A compact air cylinder swings the wire clamps of a coil winder. It stands upright beside an aluminium cheek, rod upward, and needs a mount that hangs it on the cheek's flat outer face.

Take the cylinder's axis and top face as datum. The body is 45 mm square, with M5 threads on a 34 mm square. The 12 mm rod ends in a shoulder 14 mm above the top face when drawn in; a lock nut begins at 15.6 mm and a link 20 mm wide at 24 mm. The cheek's face is 23 mm from the axis.

At 6 bar the 32 mm bore pulls the body down with 804 x 0.6 = 482 N on the way out. On the way in it pushes the body up with 691 x 0.6 = 415 N. The whole unit also travels 60 mm forward with its carriage. One per machine, 150 machines a year, ordinary workshop.

The load hangs 23 mm off the cheek and changes direction every stroke, so tipping matters more than strength. I mill the mount from 6061 flat bar as a plate 48 x 47 x 12 mm with a heel on top, against the cheek.

At 12 mm the rod's shoulder still stands 2 mm clear of the plate, and M5 threads in the edge keep 3.5 mm of metal above and below. Two such screws hold the mount. On the outstroke it tips about its lower edge, 6 mm below them: 482 x 23 / 6 / 2 = 920 N each.

On the return it tips about its upper edge. The heel raises that edge from 6 to 16 mm above the screws, which cuts their load from 800 to 415 x 23 / 16 / 2 = 300 N each. The heel ends 2 mm short of the counterbore beside it.

Two M5 screws on a diagonal carry the cylinder. The rod passes through a 14 mm hole.

The part in build123d (millimetres):

```python
"""Swing mount. It is drawn at its place in the machine, then moved so that the cylinder's top face is z = 0 and the cylinder's axis stands at x = 0.5, y = 0; the cheek's face is at x = 23.5."""

import functools
from typing import NamedTuple
from build123d import *

RIGHT = (1, 0, 0)
BACK = (0, 1, 0)
UP = (0, 0, 1)


def pm(half, centre=0):
    return (centre - half, centre + half)


def mid(span):
    return (span[0] + span[1]) / 2


def size(span):
    return span[1] - span[0]


def grid(*axes):
    """Every point with one value from each axis; an axis is a number or a list of them."""
    points = [()]
    for values in axes:
        points = [(*p, v) for p in points for v in (values if isinstance(values, (list, tuple)) else [values])]
    return points


def diagonal(half, centre):
    return [(centre[0] + side * half, centre[1] + side * half) for side in (-1, 1)]


def facing(at, way, x_way=None):
    """The place whose z axis points along way."""
    return Location(Plane(origin=at, x_dir=x_way or (BACK if way[0] else RIGHT), z_dir=way))


class Screws(NamedTuple):
    """A screw pattern. at: where each thread begins; way: toward the head; grip: what is clamped; sink: counterbore depth."""

    standard: str
    d: float
    length: float
    grip: float
    way: tuple
    at: list
    sink: float = 0


class Air(NamedTuple):
    """An air cylinder. out: rod shoulder ahead of the front face when drawn in; thread: d, pitch, length; bolts: square, d."""

    bore: float
    stroke: float
    side: float
    length: float
    rod: float
    out: float
    thread: tuple
    bolts: tuple
    cap: float = 8
    piston: float = 8


CAP = "ISO4762"
GRUB = "ISO4026"
PITCH = {3: 0.5, 4: 0.7, 5: 0.8, 6: 1, 8: 1.25, 10: 1.5, 16: 2}
CLEARANCE = {3: 3.4, 4: 4.5, 5: 5.5, 6: 6.6, 8: 9, 10: 11}
COUNTERBORE = {3: 6.5, 4: 8, 5: 10, 6: 11, 8: 15, 10: 18}
CHEEK_X = (388, 405)
SWING, SWING_AT, SWING_MOUNT_Z = Air(32, 25, 45, 72, 12, 14, (10, 1.25, 16), (34, 5)), (-428, 278), (780, 792)
SWING_MOUNT_HALF, SWING_HEEL_X, SWING_HEEL_REAR, SWING_HEEL_TOP = 24, (-415, -CHEEK_X[1]), 288, 802
SWING_MOUNT_SCREWS = Screws(CAP, 5, 20, 11, RIGHT, grid(-CHEEK_X[1], pm(8, SWING_AT[1]), mid(SWING_MOUNT_Z)), 6)
SWING_SCREWS = Screws(CAP, 5, 16, 6.5, UP, [(x, y, SWING_MOUNT_Z[0]) for x, y in diagonal(SWING.bolts[0] / 2, SWING_AT)], 5.5)
CUT = Mode.SUBTRACT
WAY = {"x": RIGHT, "y": BACK, "z": UP}


def section_plane(axis, at):
    return {"x": Plane.YZ.offset(at), "y": Plane.XZ.offset(-at), "z": Plane.XY.offset(at)}[axis]


def block(xs, ys, zs, mode=Mode.ADD):
    with Locations((mid(xs), mid(ys), mid(zs))):
        Box(abs(size(xs)), abs(size(ys)), abs(size(zs)), mode=mode)


def boss(axis, span, d, at=(0, 0), mode=Mode.ADD):
    with BuildSketch(section_plane(axis, span[0])) as section, Locations(*(at if isinstance(at, list) else [at])):
        Circle(d / 2)
    extrude(section.sketch, size(span), WAY[axis], mode=mode)


def bore(axis, span, d, at=(0, 0)):
    boss(axis, span, d, at, CUT)


@functools.cache
def screw_hole(standard, d, length, grip, sink):
    """Counterbore, clearance hole, thread two pitches past the tip, and the tap drill two pitches further."""
    tapped_to = grip - length - 2 * PITCH[d]
    with BuildPart() as hole:
        if standard == GRUB:
            boss("z", (-length - 1, sink), d)
        else:
            boss("z", (tapped_to, 0), d)
            boss("z", (tapped_to - 2 * PITCH[d], tapped_to), round(d - PITCH[d], 1))
            boss("z", (0, grip), CLEARANCE[d])
            if sink:
                boss("z", (grip, grip + sink), COUNTERBORE[d])
    return hole.part


def holes(*patterns, frame=Location()):
    """What a piece has of each screw pattern: clearance where it is clamped, thread where it takes the screw."""
    for screws in patterns:
        hole = screw_hole(*screws[:4], screws.sink)
        with Locations(*[frame * facing(at, screws.way) for at in screws.at]):
            add(hole, mode=CUT)


def done(builder, threads=(), datum=Vector()):
    """A piece that stands around its own origin, with its threads."""
    piece = builder.part
    piece.datum = datum
    piece.threads = [{**t, "from": tuple(t["from"] - datum), "to": tuple(t["to"] - datum)} for t in threads]
    return piece


def centred(builder, threads=()):
    """A piece drawn from the machine's sizes gets its origin in the middle of its underside; datum is where that lies in the machine."""
    box = builder.part.bounding_box()
    datum = Vector(round(box.center().X, 1), round(box.center().Y, 1), round(box.min.Z, 1))
    with BuildPart() as piece, Locations(-datum):
        add(builder.part)
    return done(piece, threads, datum)


ys = pm(SWING_MOUNT_HALF, SWING_AT[1])
with BuildPart() as p:
    block((SWING_AT[0] - SWING_MOUNT_HALF, -CHEEK_X[1]), ys, SWING_MOUNT_Z)
    block(SWING_HEEL_X, (ys[0], SWING_HEEL_REAR), (SWING_MOUNT_Z[1], SWING_HEEL_TOP))
    bore("z", SWING_MOUNT_Z, SWING.rod + 2, SWING_AT)
    holes(SWING_MOUNT_SCREWS, SWING_SCREWS)

result = centred(p)
```
